At the rear left of a drone's frame, this block passes the loads of a rotor arm into the frame. Take the datum on the arm's axis at mid-height, with x outward along the arm, y to its left seen from above, and z up. A hinge fork bolts to the face x = 74 with four M5 screws from inside, at (y, z) = (6.1, −31.6), (−6.1, 31.6), (26.2, −19.4) and (17, 27.8), and two 4 mm pins at (16.6, −27.8) and (5, 32). Leads and a hose need a 40 mm way on the axis. Plates lie at z = ±36, with M5 screws at (x, y) = (69, −26), (69, 32), (30, 39) and (−30, −26.5). The side beam's face runs at 45° to the arm through (−55.2, −36.8), where M5 screws come out of it at z = ±22. The rotor's 340 N acts 646 mm beyond the fork face. It works in pesticide spray, and 400 are needed a year.

The moment at the fork face is 340 N x 0.646 m = 220 N m. As a couple between plates 72 mm apart that is 3.1 kN, shared by four screws in each plate. Everything except the holes is constant over the height, so I saw the block from a 6061-T6 extrusion, and the same profile turned over makes the opposite hand. That spares a casting tool for 400 a year.

The fork wall is 10 mm thick. It takes the fork's screws, and the plates' M5 threads run down into it with 2.5 mm of metal on each side. Behind it, webs of 3.5 to 4.4 mm lead to round screw bosses, and one ends in a 6 mm pad that lies flat on the beam and is tapped for its screws. The block stays open inside, so the fork's screws can be reached and the leads can pass. Inner corners are rounded by 1.5 mm.

CAD program (FreeCAD, mm):

```python
"""Rear left corner."""

import FreeCAD as App
import Part
from FreeCAD import Vector

ARM_Z = 512  # height of the arm axes
CORNER_X, CORNER_Y = 238, 160  # the arms start here
ARM_ANGLE = 45
FACE = 74  # corner to hinge face, along the arm
ROLL = -11  # the hinge pins lean, so rear arms fold down
HAND = -1  # 1 if the arm folds to its own left
SIDES = (1, -1)
BEAM_W = 30
BEAM_H = 72
SIDE_X = 210
CORNER_WALL, CORNER_WEB = 10, 3.5
CORNER_FOLD, CORNER_BACK, CORNER_TAIL = 32, -38, -44  # across the arm, and where the outer web meets the side beam
CORNER_HEEL = 30
CORNER_WAY_D = 40
TIE_T = 6
TIE_Z = 22
TIE_END = 7
TIE_REACH = 24
TIE_Y = 95  # the screws' place along the side beam
PORT_R, PORT_DEPTH = 5.5, 10
FORK_PORTS = [(0, 32.2), (0, -32.2), (-22, 24), (-22, -24)]
FORK_DOWELS = [(-11, 30.5), (-11, -30.5)]
DOWEL_D = 4
PITCH = {5: 0.8}
CLEAR = {5: 5.5}
RUN_OUT = 3  # pitches drilled past a blind thread
ROUND = 1.5

X, Z = Vector(1, 0, 0), Vector(0, 0, 1)


def prism(points):
    """A polygon at mid-height, made as high as the beam."""
    low = [p - Z * (BEAM_H / 2) for p in points]
    return Part.Face(Part.makePolygon(low + low[:1])).extrude(Z * BEAM_H)


arm_frame = App.Placement(Vector(CORNER_X, CORNER_Y, ARM_Z), App.Rotation(Z, ARM_ANGLE))
# The hinge, in the corner's own coordinates
hinge = App.Placement(Vector(FACE, 0, 0), App.Rotation(X, HAND * ROLL + 180))
# On the beam's face, in the corner's own coordinates: z out of the beam, x toward the corner
tie = arm_frame.inverse() * App.Placement(
    Vector(SIDE_X + BEAM_W / 2, TIE_Y, ARM_Z),
    App.Rotation(Vector(0, 1, 0), Vector(0, 0, 1), Vector(1, 0, 0)))

corner_ports = [Vector(x, HAND * y, 0) for x, y in (
    (FACE - CORNER_WALL / 2, CORNER_FOLD - 6), (FACE - CORNER_WALL / 2, CORNER_BACK + 6),
    (CORNER_HEEL, CORNER_BACK - 1), (CORNER_TAIL + 14, CORNER_FOLD - PORT_R))]

# Section
edge = [(FACE, CORNER_BACK), (FACE, CORNER_FOLD), (CORNER_TAIL, CORNER_FOLD), (CORNER_TAIL, CORNER_FOLD - CORNER_WEB),
        (FACE - CORNER_WALL - 4, CORNER_FOLD - CORNER_WEB), (FACE - CORNER_WALL, CORNER_FOLD - 8),
        (FACE - CORNER_WALL, CORNER_BACK + CORNER_WEB),
        (CORNER_HEEL, CORNER_BACK + CORNER_WEB), (CORNER_HEEL, CORNER_BACK - 1)]
foot = [tie.multVec(Vector(x, 0, z))
        for x, z in ((-TIE_END, 0), (TIE_REACH, 0), (TIE_REACH, TIE_T), (-TIE_END, TIE_T))]
# The bosses are turned so that their seams lie inside the walls
bosses = [Part.makeCylinder(PORT_R - 0.5, BEAM_H, p - Z * (BEAM_H / 2)).rotated(p, Z, -45)
          for p in corner_ports[2:]]
block = prism([Vector(x, HAND * y, 0) for x, y in edge]).multiFuse([prism(foot)] + bosses).removeSplitter()

# The outer outline alone closes the gap between web, tie and boss
bottom = min(block.Faces, key=lambda f: f.CenterOfMass.z)
block = Part.Face(bottom.OuterWire).extrude(Z * BEAM_H)

# All upright edges are rounded, except the tie's own corners
upright = [e for e in block.Edges
           if e.BoundBox.ZLength > BEAM_H - 0.1
           and all((e.CenterOfMass - p).Length > 0.01 for p in foot)]
block = block.makeFillet(ROUND, upright)

# Holes; threads are plain, at their major diameter
bores = [Part.makeCylinder(CORNER_WAY_D / 2, CORNER_WALL + 1, Vector(FACE, 0, 0), -X)]
for ports, d in ((FORK_PORTS, CLEAR[5]), (FORK_DOWELS, DOWEL_D)):
    for y, z in ports:
        bores.append(Part.makeCylinder(d / 2, CORNER_WALL + 1, hinge.multVec(Vector(0, y, z)), -X))
for s in SIDES:
    for p in corner_ports:
        at = p + Z * (s * BEAM_H / 2)
        bores.append(Part.makeCylinder(5 / 2, PORT_DEPTH, at, Z * -s))
        bores.append(Part.makeCylinder((5 - PITCH[5]) / 2, PORT_DEPTH + RUN_OUT * PITCH[5], at, Z * -s))
    bores.append(Part.makeCylinder(5 / 2, TIE_T, tie.multVec(Vector(0, s * TIE_Z, 0)), tie.Rotation.multVec(Z)))
for bore in bores:
    block = block.cut(bore)

result = block
Part.show(result)
```
